An ultrasonic sensor looks out of each rear corner of a pavement robot, and its 16 mm nose stands 5 mm proud of the skin. Design the piece that surrounds the nose so that bags and walls don't catch it. The corner is a vertical cylinder of 95 mm radius, and the sensor points straight out from its axis. The flat-topped band it sits on is 74 mm high, with the sensor's centre 25 above the lower edge; stay inside that. There is no load beyond knocks, but it sees rain and washing. The sensor's face must stay uncovered. Make 200 a year.

The nose sets the thickness: at 5 mm the piece ends flush with the sensor, so nothing stands out to be caught. Its back is a 95 mm radius that lies flat on the corner and its front a 100 mm one, so the thickness is even.

That curved shape is printed in PA12 and painted to match the band. It spans about 75 mm across the corner and up to 33 in height, which leaves roughly 2,200 mm² to bond and needs no screws. All four sides slope inward toward the front, so a scraping wall slides off. The hole is 16.2 mm, 0.1 clear all round the nose. A printed hole can come out 0.3 small, which would grip the nose, so it is opened to 16.2 after printing and kept free of paint.

The part in CadQuery (millimetres):

```python
"""Sonar pod. The blister on each rear corner of the band.
Its origin is on the corner's skin at the sensor's centre, with z outward and y up."""

import cadquery as cq

CORNER_R = 95
SONAR_D = 16
SONAR_POD = (76, 36, 5)


def rounded(width, height, radius, z=0):
    """A rectangle with round corners, at that height."""
    return cq.Sketch().rect(width, height).vertices().fillet(radius).moved(cq.Location((0, 0, z)))


width, height, proud = SONAR_POD
skin = (
    cq.Workplane("XZ", origin=(0, height, -CORNER_R))
    .circle(CORNER_R + proud)
    .circle(CORNER_R)
    .extrude(2 * height)
)
hole = cq.Workplane("XY", origin=(0, 0, -proud)).circle(SONAR_D / 2 + 0.1).extrude(3 * proud)
pod = (
    cq.Workplane("XY")
    .placeSketch(rounded(width, height, 10, -9), rounded(width - 12, height - 8, 7, proud + 1))
    .loft()
    .intersect(skin)
    .cut(hole)
)

result = pod
```
